The last segment of a prosthetic finger bends on a pin and is closed by a cord. The pin's axis is the datum: x toward the tip, z out of the back.

- Reach 44.5 mm; width at most 19 mm, beside other fingers.
- Pin: 3 mm, 17 mm long. The segment behind, with its bushes, fills 11.9 mm of width on it and 5.5 mm of radius.
- That segment offers stop faces: upright at x = −4.2 on the back, and on the palm side a 45° slope along z = x − 0.3. The joint stops straight and at 90°.
- Opening spring: a 0.7 mm wire leg, 9 mm long, at y = 3, z = 3.
- Cord guide: a ring 3.5 × 2.5 mm centred at x = 6.6, z = −3.5, leaning 16°.
- Cord spool at x = 12: drum 4 mm, from z = −2.8 to 3.7, with an M2 thread in its top; knurled flange 6.5 × 2.5 mm below. It must come out to be turned.
- A soft pad covers the last 19 mm, below z = −5.6.
- Cord pull 117 N; 400 a year.

The tip holds a fork, a slanted guide seat, a stepped spool pocket and a rounded skin. Sintering PA12 forms all of them at once, and the pin's bore and the spool's seat are then reamed.

The fork is 12.3 mm wide inside, which leaves 0.2 mm beside each bush and cheeks about 2.7 mm thick. The pin's holes are 0.03 mm under size and grip it. A shoulder on the back meets the other segment when straight, and a 45° face meets its slope at 90°. The stops are broad nylon faces, so the cord and its guides take no blow.

The spool enters from the palm side. Its knurl bites into the seat and stops the cord unwinding. The cord's 117 N, 2.35 mm from the spool's axis, puts 85 N on the knurl, which has about 30 ridges 2.5 mm long. In a seat only 0.03 mm under size, like the pin's holes, they would bite 0.015 mm a side and press the nylon with 75 MPa. It yields near 45, so the spool could slip and the finger lose its grip. The seat is therefore 6.3 mm wide: a bite of 0.1 mm a side brings the pressure down to 11 MPa. Below the seat the bore is wider, so the spool can be drawn out, turned and pressed back. A countersunk M2 screw from the back holds it in.

The pad has a flat seat at z = −5.6. A shallow groove draws the fingernail.

CAD program (build123d, mm):

```python
"""Fingertip."""

import math
from build123d import *

ADD = Mode.ADD
CUT = Mode.SUBTRACT
HERE = Location()
LEAD_IN, PRESS = 0.3, 0.03  # PRESS: a hole in nylon is so much under its pin or bush
FINGERTIP = [(-5, -8.9, 8.9, -8, 10.4, 2.5), (11, -8.8, 8.8, -8, 9.8, 2.5)]
FINGER_END = [(-19, -8.3, 8.3, -8.4, 8.9, 2.5), (-11, -7.8, 7.8, -9.8, 6.6, 2.6), (-5.5, -7, 7, -9.8, 4.4, 2.5), (-2.2, -5.4, 5.4, -8.3, 2.4, 2.3),
              (-0.6, -3.2, 3.2, -6, 0.4, 2), (0, -0.9, 0.9, -3.6, -1.8, 2)]  # x from the very tip
LONG_TIP = 44.5
NAIL_LENGTH, NAIL_WIDTH, NAIL_CORNER, NAIL_GROOVE, SEAM_DEPTH = 9.5, 14.4, 3, 0.6, 0.45
ROOT_NOTCH = (2.6, 1.6)
PAD_LENGTH, PAD_SEAT = 19, -5.6
SPOOL_AT, SPOOL_HEAD, SPOOL_D, SPOOL_HEIGHT, SPOOL_WINDING, SPOOL_FLANGE = (12, 0, -2.8), 11.9, 4, 6.5, 3.2, (6.5, 2.5)
SPOOL_BITE = 0.1  # the knurl's ridges cut so deep into their seat, on each side
SHOULDER = 4.2
BOSS_R = 3.9
FORK_R = 5.9
FORK_HALF = 6.15
PIN_D = 3
SPRING_LEG = 9
LEG_HOLE, LEG_Y, LEG_Z = 1.4, 3, 2.7  # the legs bear on the upper sides of their holes
TENDON_D = 0.7
MIDDLE_LEVER = 3.8
MOUTH_D, MOUTH_BORE, MOUTH_LENGTH, MOUTH_R, MOUTH_TILT = 3.5, 1.5, 2.5, 2.5, 16  # a ceramic ring guides the tendon on each side of a joint


def toward(point, way):
    """A place whose z points the given way."""
    return Plane(point, z_dir=way).location


def polar(radius, angle):
    return radius * math.cos(math.radians(angle)), radius * math.sin(math.radians(angle))


def slab(x, y, z, mode=ADD, at=(HERE,)):
    """A box between the given limits, at each place."""
    with Locations(*[place * Pos(sum(x) / 2, sum(y) / 2, sum(z) / 2) for place in at]):
        Box(*(abs(b - a) for a, b in (x, y, z)), mode=mode)


def rod(d, z0, z1, mode=ADD, at=(HERE,)):
    """A cylinder along the z of each place."""
    with Locations(*[place * Pos(0, 0, (z0 + z1) / 2) for place in at]):
        Cylinder(d / 2, abs(z1 - z0), mode=mode)


def turned(outline, mode=ADD, at=(HERE,)):
    """An outline of (radius, z), revolved about the z of each place."""
    with BuildPart(mode=Mode.PRIVATE) as tool:
        with BuildSketch(Plane.XZ):
            Polygon(*outline, align=None)
        revolve(axis=Axis.Z)
    add([tool.part.moved(place) for place in at], mode=mode)


def across(sketch, y0, y1, mode=ADD, at=(HERE,)):
    """A sketch in x and z, extruded from y0 to y1 at each place."""
    with BuildPart(mode=Mode.PRIVATE) as tool:
        extrude(Plane.XZ.offset(-y0) * sketch, amount=y1 - y0, dir=(0, 1, 0))
    add([tool.part.moved(place) for place in at], mode=mode)


def outline(points, radius=0, grow=0):
    with BuildSketch() as sketch:
        with BuildLine():
            Polyline(*points, close=True)
        make_face()
        if radius:
            fillet(sketch.vertices(), radius)
        if grow:
            offset(amount=grow)
    return sketch.sketch


def countersink(d, depth, at, over=2):
    """The clearance hole and 90 degree seat of a countersunk screw whose head lies at each place."""
    head, hole = 0.95 * d, d / 2 + 0.15
    turned([(0, over), (head + 0.1, over), (head + 0.1, -0.1), (hole, hole - head - 0.2), (hole, -depth), (0, -depth)], CUT, at)


def between(rows, x):
    """The row at x, on smooth curves that pass through all rows and never overshoot them."""
    k = max([i for i in range(len(rows) - 1) if rows[i][0] <= x], default=0)
    rate = lambda i: [(v - u) / (rows[i + 1][0] - rows[i][0]) for u, v in zip(rows[i], rows[i + 1])]
    slope = lambda i: [2 * p * q / (p + q) if p * q > 0 else 0 for p, q in zip(rate(max(i - 1, 0)), rate(min(i, len(rows) - 2)))]
    h = rows[k + 1][0] - rows[k][0]
    t = (x - rows[k][0]) / h
    return [(1 + 2 * t) * (1 - t) ** 2 * a + t * (1 - t) ** 2 * h * p + t * t * (3 - 2 * t) * b + t * t * (t - 1) * h * q
            for a, b, p, q in zip(rows[k], rows[k + 1], slope(k), slope(k + 1))][1:]


def spread(a, b, count):
    return [a + (b - a) * i / (count - 1) for i in range(count)]


def skin(rows, wall=0, count=16):
    """A smooth solid along x through the rows; with wall, the solid that lies so far inside it."""
    run = [0]
    for a, b in zip(rows, rows[1:]):
        run.append(run[-1] + math.hypot(b[0] - a[0], max(abs(v - u) for u, v in zip(a[1:5], b[1:5]))))
    table, wires = [(s, *row) for s, row in zip(run, rows)], []
    for s in spread(0, run[-1], count):
        (x, *sides, n), ahead = between(table, s), between(table, s + 0.01)
        y0, y1, z0, z1 = (v + way * wall * min(math.hypot(1, (w - v) / (ahead[0] - x)), 1.3) for v, w, way in zip(sides, ahead[1:5], (1, -1, 1, -1)))
        points = []
        for k in range(24):
            c, d = polar(1, 15 * k - 90)
            r = (abs(c) ** n + abs(d) ** n) ** (-1 / n)
            points.append(Vector(x, (y0 + y1 + (y1 - y0) * r * c) / 2, (z0 + z1 + (z1 - z0) * r * d) / 2))
        wires.append(Wire([Edge.make_spline(points, periodic=True, parameters=list(range(25)))]))
    return Solid.make_loft(wires)


def mouth_start(lever):
    """How far from a joint the bore of a tendon's guide begins to curve away."""
    return lever + TENDON_D / 2 + MOUTH_R + 0.8


def mouth(lever):
    """The middle of the guide behind a joint, with z out of its seat. It leans into the bend. It is glued in, for the cord turns off to the spool behind it and draws it outward a little."""
    c, s = polar(MOUTH_R + MOUTH_BORE / 2, MOUTH_TILT)
    return Pos(mouth_start(lever) - s, 0, c - MOUTH_R - lever - TENDON_D / 2) * Rot(0, -90 - MOUTH_TILT, 0)


CROSS = Rot(-90, 0, 0)  # z along y
SPOOL = Pos(SPOOL_AT)


def fork_end(rear=-SHOULDER):
    """Shapes the root of a segment: two cheeks for the pin, a shoulder on the back, room to bend on the palm side."""
    with BuildSketch(mode=Mode.PRIVATE) as behind:
        add(outline([(-20, 20), (rear, 20), (rear, 3), (0.3, 0), (20.3, -20), (-20, -20)] if rear > 0 else
                    [(-20, 20), (rear, 20), (rear, 3), (0.3 - BOSS_R, 0), (0.3, 0), (20.3, -20), (-20, -20)]))
        Circle(BOSS_R, mode=CUT)
    across(behind.sketch, -15, 15, CUT)
    with BuildSketch(mode=Mode.PRIVATE) as gap:
        with Locations((-5, 0)):
            SlotCenterToCenter(10, 2 * FORK_R)
    across(gap.sketch, -FORK_HALF, FORK_HALF, CUT)
    turned([(0, -12), (1.9, -12), (1.9, -8.7), ((PIN_D - PRESS) / 2, -8.2), ((PIN_D - PRESS) / 2, 8.2), (1.9, 8.7), (1.9, 12), (0, 12)], CUT, [CROSS])
    rod(LEG_HOLE, 0, SPRING_LEG + 0.6, CUT, [toward((0, LEG_Y, LEG_Z), (1, 0, 0))])


def tendon_mouth(lever, at=HERE, funnel=False):
    """The seat of a tendon's guide at a joint; x runs into the piece. A funnel behind it lets the cord leave aslant."""
    r, floor = MOUTH_D / 2 + 0.1, -MOUTH_LENGTH / 2
    behind = [(r - 0.6, floor), (r + 0.6, floor - 1.2), (r + 0.6, floor - 3.6), (0, floor - 3.6)] if funnel else [(0, floor)]
    turned([(0, 4), (r, 4), (r, floor), *behind], CUT, [at * mouth(lever)])


def spool_pocket(at):
    """A bore for the spool's drum, the seat into which its knurl bites, and room to turn it when it is drawn out."""
    drum, flange, thick = SPOOL_D / 2 + 0.05, SPOOL_FLANGE[0] / 2 - SPOOL_BITE, SPOOL_FLANGE[1]
    turned([(0, SPOOL_HEIGHT), (drum, SPOOL_HEIGHT), (drum, SPOOL_WINDING), (flange, SPOOL_WINDING), (flange, -thick),
            (flange + LEAD_IN, -thick - LEAD_IN), (flange + LEAD_IN, -8), (0, -8)], CUT, [at])


def nail(rows, root, width, corner, floor):
    """The groove round a nail: a U, open toward the tip, sunk into the skin."""
    with BuildPart() as groove:
        with BuildSketch(Plane.XY.offset(floor)):
            with Locations((root + 15, 0)):
                RectangleRounded(30, width, corner)
                RectangleRounded(30 - 2 * NAIL_GROOVE, width - 2 * NAIL_GROOVE, corner - NAIL_GROOVE, mode=CUT)
        extrude(amount=15)
        add(skin(rows, SEAM_DEPTH), mode=CUT)
    return groove.part


def fingertip_rows(length):
    return FINGERTIP + [(length + row[0], *row[1:]) for row in FINGER_END]


def pad_seat(length):
    return Pos(length - PAD_LENGTH, 0, PAD_SEAT)


length = LONG_TIP

with BuildPart() as tip:
    add(skin(fingertip_rows(length)))
    add(nail(fingertip_rows(length), length - NAIL_LENGTH, NAIL_WIDTH, NAIL_CORNER, -0.5), mode=CUT)
    slab((0, 30), (-12, 12), (-10, 0), CUT, [pad_seat(length)])
    fork_end()
    slab((-10, ROOT_NOTCH[1] - SHOULDER), (-ROOT_NOTCH[0] / 2, ROOT_NOTCH[0] / 2), (0, 15), CUT)
    spool_pocket(SPOOL)
    countersink(2, 6, [SPOOL * Pos(0, 0, SPOOL_HEAD)])
    tendon_mouth(MIDDLE_LEVER, funnel=True)

result = tip.part
```
